Two identical arms, one each side, hold an iron tray behind an ironing board's heel. Design the arm.

Measure lengths from the heel edge of the cover, depths from the underside of the top sheet, and sides from the centreline. The arm is fixed to the outer face of a steel beam's web, 75 mm out. The web is 32 mm deep and ends 30 mm inside the heel edge. The board's rim hangs 15 mm deep along that edge, with a cloth hem wrapped under it. The hem holds a 2 mm cord and must be drawn in by hand after the arm is on.

The tray's underside is 1.6 mm deep. It starts 5 mm behind the edge and ends at 199 mm; carry it 95 mm out. Each arm takes 10 N, centred 102 mm behind the edge. That makes 300,000 arms a year.

The arm has to duck under the rim and come up again behind it. It is a steel tube, 8 × 0.8 mm S355, with a single offset bent into it, and it is powder coated after welding.

It lies along the beam's web for 60 mm, centred 26 mm deep. Its top is then 7 mm below the rim, enough to work the corded hem through. It starts to rise about 5 mm behind the heel edge, at 40°, and levels out with its top against the tray.

The offset goes up 20.4 mm and out 16 mm in one plane. The same arm, turned about its own length, therefore serves the other side. The bends have a radius of 24 mm, three tube diameters, so the thin wall doesn't crease.

From the end of the web to the load is 132 mm: 10 × 132 / 29.7 mm³ = 44 MPa.

CAD program (CadQuery, mm):

```python
"""Rest rod: the arm that carries the tray.

y runs from the middle of the board toward the heel, whose edge is at y = 525.
z = 0 is the axis of the straight on the web, 26 mm deep.
The offset is drawn upright; fitted, the arm is turned 38 degrees outward about that axis.
"""

import cadquery as cq
import math

RAIL_X = 75
BAR_D = 8
BAR_WALL = 0.8
REST_T = 0.6
REST_DEPTH = 1
ARM_X, ARM_DEPTH, ARM_R, ARM_RAMP = 95, 26, 24, 40  # two hollow rods carry the rest; the cover's hem passes over them
ARM_FROM, ARM_KNEE, ARM_TO = 435, 539, 695
ARM_OUT, ARM_UP = ARM_X - RAIL_X - BAR_D / 2, ARM_DEPTH - REST_DEPTH - REST_T - BAR_D / 2

ramp = math.radians(ARM_RAMP)
rise = math.hypot(ARM_OUT, ARM_UP)
knee_end = ARM_KNEE + rise / math.tan(ramp)

# each bend starts and ends this far from its corner
setback = ARM_R * math.tan(ramp / 2)
dy, dz = setback * math.cos(ramp), setback * math.sin(ramp)

path = (
    cq.Workplane("YZ")
    .moveTo(ARM_FROM, 0)
    .lineTo(ARM_KNEE - setback, 0)
    .tangentArcPoint((ARM_KNEE + dy, dz), relative=False)
    .lineTo(knee_end - dy, rise - dz)
    .tangentArcPoint((knee_end + setback, rise), relative=False)
    .lineTo(ARM_TO, rise)
)

result = (
    cq.Workplane("XZ", origin=(0, ARM_FROM, 0))
    .circle(BAR_D / 2)
    .circle(BAR_D / 2 - BAR_WALL)
    .sweep(path)
)
```
